Each loader arm is a welded box with a knee. At the inside corner of the knee the undersides of its two halves meet along a bare line, and we need a piece to carry the flange force round that corner.

Take the corner as datum. One underside runs rearward, rising at 11.9°. The other runs forward, falling at 59.9°. The open angle between them is 132°. Two knee plates, 6.35 mm thick and welded to the sides of both halves, stand 88.9 mm apart on either side. Measured square to the rear half they are 470 mm deep at the corner and reach some 135 mm past it, so the piece can also be joined to them. The halves' lower edges are rounded to 14.3 mm, which leaves the undersides flat over their middle 60 mm only. The lift cylinder's eye leaves 50 mm of room below the rear underside.

The worst lift bends the arm here with 26 kN m, where its shallower half is 325 mm deep. The load reverses when the bucket is pressed down. The arm works outdoors in mud. We need 400 a year.

The moment acts over the 0.32 m between the middles of the two flange sheets, which gives a flange force of about 81 kN. A strip as wide as the gap, 88.9 mm, and 4.76 mm thick has 423 mm². Even if it took the whole force alone, the stress in its straight legs would be 192 MPa, which S355 carries. It can't take that force round the bend, though. Turned by 48°, 81 kN pushes square to the sheet with 2 × 81 × sin 24° = 66 kN, and the sheet is held only at its sides. The knee plates have to carry the corner, and they can: two plates 6.35 mm thick and 470 mm deep have a section modulus of 468 cm³, so the whole 26 kN m stresses them to 56 MPa. The strap alone therefore misses the need. The force round the corner must be given to the knee plates, and the strap kept to close the corner between them.

The strap is laser-cut and bent once by 48° to lie under both halves. The inside radius is 9.5 mm, two thicknesses, which the sheet takes without cracking.

Each leg is 150 mm long, measured to the sharp corner. Its two sides are welded to the knee plates. That gives about 287 mm of weld on each leg, which would carry some 280 N per mm if the whole force passed through it. Only the end is welded to the underside, over the flat 60 mm. That weld can't pass on the whole force, which would be 1.35 kN per mm; what it doesn't take goes through the sides of the halves straight into the knee plates. A butt weld on the corner line alone would have the same 60 mm and no hold on the knee plates.

The model, in FreeCAD:

```python
"""Crook strap.

The origin is the middle of the upper edge at the strap's rear end, not the corner, which is at CROOK.
x runs rearward, y up and z across the arm.
"""

import math
import FreeCAD as App
import Part
from FreeCAD import Vector


def polar(length, angle):
    return Vector(length * math.cos(math.radians(angle)), length * math.sin(math.radians(angle)), 0)


def slope(a, b):
    return math.degrees(math.atan2(b.y - a.y, b.x - a.x))


def left_of(line, t):
    """The polyline that runs t to the left of this one."""
    normals = [polar(1, slope(a, b) + 90) for a, b in zip(line, line[1:])]
    return [p + (m + n) * (t / (1 + m.dot(n))) for p, m, n in zip(line, normals[:1] + normals, normals + normals[-1:])]


def edge_at(shape, point):
    return min(shape.Edges, key=lambda e: e.CenterOfMass.distanceToPoint(point))


SHEET = 4.76
RADIUS = 9.5  # inside the bend
ARM_W = 88.9
REAR_SLOPE = 8.6
REAR_TAPER = 3.3
FRONT_SLOPE = 244.6
FRONT_TAPER = 4.7
ORIGIN = Vector(0, 0, 0)
CROOK = ORIGIN - polar(150, REAR_SLOPE + REAR_TAPER)
STRAP_LINE = [ORIGIN, CROOK, CROOK + polar(150, FRONT_SLOPE - FRONT_TAPER)]  # closes the crook

inner_line = left_of(STRAP_LINE, SHEET)

profile = Part.Face(Part.makePolygon(STRAP_LINE + inner_line[::-1] + [ORIGIN]))
profile.translate(Vector(0, 0, -ARM_W / 2))
result = profile.extrude(Vector(0, 0, ARM_W))
result = result.makeFillet(RADIUS + SHEET, [edge_at(result, CROOK)])
result = result.makeFillet(RADIUS, [edge_at(result, inner_line[1])])

Part.show(result)
```
